Three motor leads and one thin cable leave a drone's motor controller through a window in its plastic end wall. They need a seal that also grips them, so that vibration doesn't reach the terminals. The window is 60 × 14 mm with 6.5 mm corner radii, in a wall 2.5 to 2.8 mm thick. From its centre the leads pass at −23, 0 and +23 mm along the long axis; each is 7.2 mm over its silicone insulation. The thin cable, 4 mm, passes at +11.5 mm, and on half of the controllers a 4.2 mm plug takes its place. The leads get warm, and the case is hosed down. Quantity: 80,000 a year.

One plug with four bores seals window and leads together. Silicone stays soft when the leads are warm, and moulding in rubber gives the bores their size without drilling.

The body is 0.2 mm larger than the window all round, so it is squeezed as it goes in. It is 6 mm long, more than twice the wall, to give each lead a useful length of grip. The last millimetre tapers at 30° to lead it in. Outside, a flange 1 mm thick and 63 × 17 mm stops it from being pushed through and covers the window's edge.

The bores are 7.1 mm for the leads and 3.9 mm for the cable, 0.1 mm tight on each. The 4.2 mm plug fills the small bore where there is no cable.

Within the window at least 3.4 mm of rubber remains round every bore, and 6 mm between neighbours, so one lead can move without opening the next bore.

The part in FreeCAD (millimetres):

```python
"""Phase grommet. The window's centre lies at x = 0, y = 49.5; the flange meets the wall at z = 0, and z points out of the case."""

from math import radians, tan
import FreeCAD as App
import Part
from FreeCAD import Vector

ESC_RIM = 64
PCB_T = 2
STAND_OFF = 4.5
PHASE_PITCH = 23
TERMINAL_H = 11
PALM_T = 1.5
BARREL_D = 9
Z = Vector(0, 0, 1)


def sketch(bounds, z, r, inset=0):
    """A closed rectangle (x0, x1, y0, y1) with rounded corners, moved inward by inset."""
    x0, x1, y0, y1 = bounds
    reach = r + inset
    r -= inset
    # the corner centres stay put as the outline moves
    x0, x1, y0, y1 = x0 + reach - inset + inset * 0, x1 - reach + inset, y0 + reach - inset, y1 - reach + inset
    arcs = [
        Part.makeCircle(r, Vector(x1, y0, z), Z, 270, 360),
        Part.makeCircle(r, Vector(x1, y1, z), Z, 0, 90),
        Part.makeCircle(r, Vector(x0, y1, z), Z, 90, 180),
        Part.makeCircle(r, Vector(x0, y0, z), Z, 180, 270),
    ]
    edges = []
    for arc, following in zip(arcs, arcs[1:] + arcs[:1]):
        edges += [arc, Part.makeLine(arc.Vertexes[-1].Point, following.Vertexes[0].Point)]
    return Part.Wire(edges)


def pad(bounds, z0, z1, r, draft=0, inset=0):
    """An outline at z0, extruded to z1 and narrowing on the way by its draft."""
    if not draft:
        return Part.Face(sketch(bounds, z0, r, inset)).extrude(Vector(0, 0, z1 - z0))
    return Part.makeLoft([sketch(bounds, z0, r, inset), sketch(bounds, z1, r, inset + abs(z1 - z0) * tan(radians(draft)))], True, True)


def rod(d, z0, z1, centre=(0, 0)):
    return Part.makeCylinder(d / 2, z1 - z0, Vector(*centre, z0))


BOARD_Z = ESC_RIM - STAND_OFF - PCB_T  # its component side
POST_Z = BOARD_Z - TERMINAL_H - PALM_T
WIRE_Z = POST_Z + BARREL_D / 2
END_PORTS = {
    "PHA": (-PHASE_PITCH, WIRE_Z, 7.1),
    "PHB": (0, WIRE_Z, 7.1),
    "PHC": (PHASE_PITCH, WIRE_Z, 7.1),
    "atomizer": (PHASE_PITCH / 2, WIRE_Z, 3.9),
}
END_WINDOW = (-30, 30, WIRE_Z - 7, WIRE_Z + 7)
opening = END_WINDOW
radius = 6.5
face = 0
length = 6
ports = END_PORTS

tip = face - length
part = pad(opening, face, face + 1, radius, 0, -1.5).multiFuse([
    pad(opening, tip + 1, face, radius, 0, -0.2),
    pad(opening, tip + 1, tip, radius, 30, -0.2),
]).removeSplitter()
part = part.cut([rod(d, tip, face + 1, (x, y)) for x, y, d in ports.values()])

result = part
Part.show(result)
```
